We need a bracket that carries a track's drive unit behind the end of a side beam. Take the sprocket's axis as datum.

The drive housing's nose, 105.8 in diameter, passes through the bracket. Its flange, 160 across, seats on the inboard face with four M12 screws on a 134 circle, at 45 degrees to the beam. The crossbeam's face is 233 from the axis. The side beam, 120 high, ends 158 from the axis, and the bracket lies flat on its inboard side. Two ribs, supplied separately, brace it to the crossbeam and reach 120 from that face.

The sprocket pulls towards the beam with up to 27 kN, 40 mm outboard of the bracket's outboard face, and turns with 1,320 N m. The track's inner face passes at a radius of 110. Its guide horns reach in to a radius of 82, their tips 5 outboard of the bracket's outboard face, and the track can wander 3.5 to either side on the sprocket. Mud and water all year; 600 a year.

The pull is off to one side, so this plate works mainly in bending across its thickness. I make it 20 mm S355, which welds directly to the beam and crossbeam. The lever to mid-plate is 50, giving 1.35 kN m. Where the ribs end, the plate is about 115 high: 1.35 kN m over 115 x 20² / 6 is about 175 MPa, plus 12 from the direct pull and 30 from the torque.

The outline is a disc of radius 84 round the bore, which leaves 26 to the track's inner face. It reaches 2 past the tips of the guide horns, so these clear the plate only sideways: by about 5, and by about 1 when the track has wandered fully inboard. Wear on the sides of the sprocket's teeth eats into that 1, so look for rubbing here at each service. The outline narrows to a tail 90 high that lies within the beam's 120 and leaves room for welds above and below. The tail ends square against the crossbeam.

It is plasma cut with the bore left small. Bore and bolt holes are then milled in one set-up, since the 106 bore locates the housing with 0.2 of play and the four 13.5 holes must agree with it.

CAD program (build123d, mm):

```python
"""Drive bracket."""

import math
from build123d import *

SPROCKET_Y = 1298
CROSSBEAM_YS = (-1000, 1020)
CROSS_SIDE = 90
BRACKET_T, BRACKET_R, BRACKET_TAIL, BRACKET_NECK = 20, 84, 90, 70
BOLT_HOLE = 13.5
DRIVE_BODY_D = 106
DRIVE_PCD = 134
BRACKET_L = SPROCKET_Y - CROSSBEAM_YS[1] - CROSS_SIDE / 2


def mirrored(half):
    """A closed outline from its right half."""
    return [*half, *[(-a, *rest) for a, *rest in reversed(half) if a]]


def outline(points, plane=Plane.XY):
    """A closed outline; a third number rounds that corner."""
    with BuildSketch(plane) as sketch:
        Polygon(*[p[:2] for p in points], align=None)
        for a, b, radius in [p for p in points if len(p) > 2]:
            fillet(sketch.vertices().sort_by_distance((a, b))[0], radius)
    return sketch.sketch


def polar(radius, degrees):
    return radius * math.cos(math.radians(degrees)), radius * math.sin(math.radians(degrees))


def bracket_outline():
    with BuildSketch() as sketch:
        Circle(BRACKET_R)
        add(outline([(x, y) for y, x in mirrored([(BRACKET_TAIL / 2, -BRACKET_L), (BRACKET_TAIL / 2, BRACKET_NECK - BRACKET_L),
                                                  (polar(BRACKET_R, 105)[1], polar(BRACKET_R, 105)[0])])]))
    return sketch.sketch


with BuildPart() as bracket:
    extrude(bracket_outline(), amount=BRACKET_T / 2, both=True)
    Hole(DRIVE_BODY_D / 2)
    with PolarLocations(DRIVE_PCD / 2, 4, 45):
        Hole(BOLT_HOLE / 2)

result = bracket.part
```
